Each pivot of an arm's elbow runs between two 8 mm side plates, and the plates need support for a 25 mm ground pin. All distances are from the pivot's middle plane. A plate's inner face lies at 62 mm. The link's turning boss, 70 mm in diameter, ends at 40 mm, flush with a ball bearing of 25 x 52 mm whose inner ring may be touched up to 33 mm diameter. A shim, nominally 1 mm thick, goes against that ring. The piece must pass on up to 10 kN from the pin and locate the inner ring sideways without rubbing anything that turns. Four are used per machine, 600 a year.

Between plate and bearing there are 22 mm, less 1 mm for the shim, so the boss is 21 mm long. It is turned from S235 bar, which welds readily to the plate.

The body is 44 mm in diameter and stops after 20 mm, leaving 2 mm to the turning link. Only a nose of 33 mm diameter goes on for the last millimetre. Through the shim it touches the inner ring and stays off the seal and outer ring.

The 25.03 mm bore is reamed in line with the plate after welding, so distortion doesn't tilt the pin. Boss and plate together support 29 mm of pin, and 10,000 / (25 x 29) = 14 MPa is light for mild steel.

The part in FreeCAD (millimetres):

```python
"""Elbow boss: z = 0 lies on the plate's inner face, 62 mm from the pivot's middle plane, and z runs toward that plane."""

import FreeCAD as App
import Part
from FreeCAD import Vector

LEAD_IN = 0.5
SLIP = 0.03
CHEEK_IN = 42
PIN_D = 25
LINK_BOSS_L = 80
NOSE_D = 33
SHIM_T = 1  # between a bearing and the nose of its fork; chosen to suit the welded width
ELBOW_IN = 62
ELBOW_BUSH_D = 44


d = ELBOW_BUSH_D
plate = ELBOW_IN
shoulder = plate - CHEEK_IN
top = plate - LINK_BOSS_L / 2 - SHIM_T

boss = Part.makeCylinder(d / 2, shoulder)
nose = Part.makeCylinder(NOSE_D / 2, top - shoulder, Vector(0, 0, shoulder))
boss = boss.fuse(nose).removeSplitter()

# each outer corner has a lead-in
corners = [(d / 2, 0), (d / 2, shoulder), (NOSE_D / 2, top)]
edges = [
    e for e in boss.Edges
    if isinstance(e.Curve, Part.Circle)
    and any(abs(e.Curve.Radius - r) < 1e-4 and abs(e.Curve.Center.z - z) < 1e-4 for r, z in corners)
]
boss = boss.makeChamfer(LEAD_IN, edges)

boss = boss.cut(Part.makeCylinder((PIN_D + SLIP) / 2, top + 2, Vector(0, 0, -1)))

result = boss
Part.show(result)
```
